- Joins the lid of a pool robot to its body, and lets it swing open 97° by hand.
- Datum: the pivot axis and the middle of its length; "ahead" is toward the lid.
- Body side: two upright posts at ±60.7 mm, 3.6 mm thick at the foot and 3 mm at the pin, with 3.2 mm holes for 3 mm grooved pins 12 mm long.
- Lid side: two screw bosses at ±35 mm, 36.5 mm ahead, facing down 6 mm below the axis, for 2.9 mm screws from below. A rib under the lid, 110 mm long and 16 mm ahead, ends level with them and bears on the bar, so that the lid can't rock on its two screws. The lid has a cut-out 137 mm wide that ends 15 mm ahead of the axis; its top is 3.5 mm above the axis.
- Open stop on the body, 100 mm wide between the posts: a ridge just ahead of the axis and a pad 7 mm behind it.
- The lid may be thrown open; the pins should not take the blow.
- Sun and chlorine. 20,000 a year.

Axis and screws lie at different heights, so the section is a step: a 3 mm roof over the pivots, a front wall down past the bosses' ends, and a 3 mm tongue forward under the bosses. At 134 mm long the bar fills the lid's cut-out with at least 1 mm to spare at each end.

Each post stands between two 4 mm knuckles, so its pin is held on both sides and isn't bent as a cantilever. The knuckles' 2.95 mm seats grip the grooved pin, which turns in the post's 3.2 mm hole. Beside the posts the bar is cut away to let them pass as it swings.

Between the posts the rear edge runs on as a rounded lip. At 97 degrees it wedges between ridge and pad, and the blow goes into the body over 100 mm of length.

ASA stands the sun. The piece is injection moulded; the underside is cored, and two end slides form the pin seats.

CAD program (build123d, mm):

```python
"""Hinge bar. The pivot axis lies along x at y = -162.5, z = -3, with its middle at x = 0; y runs ahead, z up."""

from math import radians, tan
from build123d import *

UP = (0, 0, 1)
DOWN = (0, 0, -1)
SIDES = (-1, 1)
DRAFT = 0.6  # degrees, where a call gives no other
WALL = 3  # wall of the loaded mouldings
PLAY = 0.3  # between mouldings that slip together or run in water
SKIN_R = 1.2
WALL_R = 1.5
SMALL = (2.9, 2.3, 6.5, 3.3)
PIN_SEAT = 2.95
HINGE_Y, HINGE_Z, HINGE_R, HINGE_HALF, HINGE_FRONT = -162.5, -3, 5, 67, -148.5
HINGE_POST_X, KNUCKLE_W = 60.7, 4
HINGE_SCREWS, TONGUE_Z, TONGUE_FRONT = [(s * 35, -126) for s in SIDES], -9, -120


def slope(height, angle=DRAFT):
    return height * tan(radians(angle))


def level(z, x=0, y=0, way=UP):
    return Plane((x, y, z), x_dir=(1, 0, 0), z_dir=way)


def block(plane, width, length, radius, height, draft=DRAFT):
    """A drafted block with round corners that stands on the plane."""
    with BuildPart() as part:
        for rise in (0, height):
            less = slope(rise, draft)
            with BuildSketch(plane.offset(rise)):
                if radius:
                    RectangleRounded(width - 2 * less, length - 2 * less, max(radius - less, 0.3))
                else:
                    Rectangle(width - 2 * less, length - 2 * less)
        loft(ruled=True)
    return part.part


def drafted(x, z, width, way=DOWN):
    """A slab that gives a lug at x its draft, from z on."""
    return block(level(z, x, 0, way), width, 400, 0, 32, 1)


top = HINGE_Z + HINGE_R
with BuildPart() as knuckles:
    with BuildSketch(Plane.YZ):
        with Locations((HINGE_Y, HINGE_Z)):
            Circle(HINGE_R - 1.2)
        Polygon((HINGE_Y, HINGE_Z - 3.5), (HINGE_FRONT - 2, HINGE_Z - 3.5), (HINGE_FRONT - 2, top - 1), (HINGE_Y, top - 1), align=None)
        with Locations((HINGE_Y, HINGE_Z)):
            Circle(PIN_SEAT / 2, mode=Mode.SUBTRACT)
    extrude(amount=HINGE_HALF + 1, both=True)
with BuildPart() as bar:
    with BuildSketch(Plane.YZ) as section:
        Polygon((HINGE_Y - HINGE_R, HINGE_Z + 0.3), (HINGE_Y - HINGE_R, top), (HINGE_FRONT - PLAY, top), (HINGE_FRONT, TONGUE_Z), (TONGUE_FRONT, TONGUE_Z), (TONGUE_FRONT, TONGUE_Z - WALL),
                (HINGE_FRONT - WALL, TONGUE_Z - WALL), (HINGE_FRONT - WALL - PLAY, top - WALL), (HINGE_Y - 3, top - WALL), (HINGE_Y - 3.1, HINGE_Z), align=None)
        fillet(section.vertices().sort_by_distance((HINGE_Y - HINGE_R, top))[0], HINGE_R - 0.5)
        fillet(section.vertices().sort_by_distance((HINGE_Y - 3, top - WALL))[0], 1.6)
        fillet(section.vertices().sort_by_distance((HINGE_FRONT, top))[0], 2)
        fillet(section.vertices().sort_by_distance((HINGE_FRONT - WALL, top - WALL))[0], WALL_R)
        fillet(section.vertices().sort_by_distance((HINGE_FRONT, TONGUE_Z))[0], SKIN_R)
    extrude(amount=HINGE_HALF, both=True)
    with BuildSketch():  # the bar in plan, with its tongue under the lid
        with Locations((0, HINGE_FRONT)):
            Rectangle(2 * HINGE_HALF, 2 * (HINGE_FRONT - HINGE_Y), align=(Align.CENTER, Align.MAX))
        with Locations((0, (HINGE_FRONT - 2 + TONGUE_FRONT) / 2)):
            RectangleRounded(2 * HINGE_HALF - 8, TONGUE_FRONT - HINGE_FRONT + 2, 1.5)
        with Locations(*HINGE_SCREWS):
            Circle(SMALL[3] / 2, mode=Mode.SUBTRACT)
    extrude(amount=top - TONGUE_Z + WALL, both=True, mode=Mode.INTERSECT)
    for s in SIDES:
        add([knuckles.part & drafted(s * HINGE_POST_X + k * (KNUCKLE_W + PLAY), top, KNUCKLE_W) for k in SIDES])  # one on either side of the post
        with BuildSketch(Plane.YZ.offset(s * HINGE_POST_X)):
            with Locations((HINGE_Y, HINGE_Z)):
                Circle(3.6)
            Polygon((HINGE_Y, HINGE_Z), (HINGE_Y + 0.6, top - 1.15), (HINGE_Y - 1.3, top - 1.15), (HINGE_Y - 1.2, top + 1), (HINGE_Y - 8, top + 1), (HINGE_Y - 8, HINGE_Z - 2), align=None)
        extrude(amount=KNUCKLE_W / 2 + PLAY, both=True, mode=Mode.SUBTRACT)

result = bar.part
```
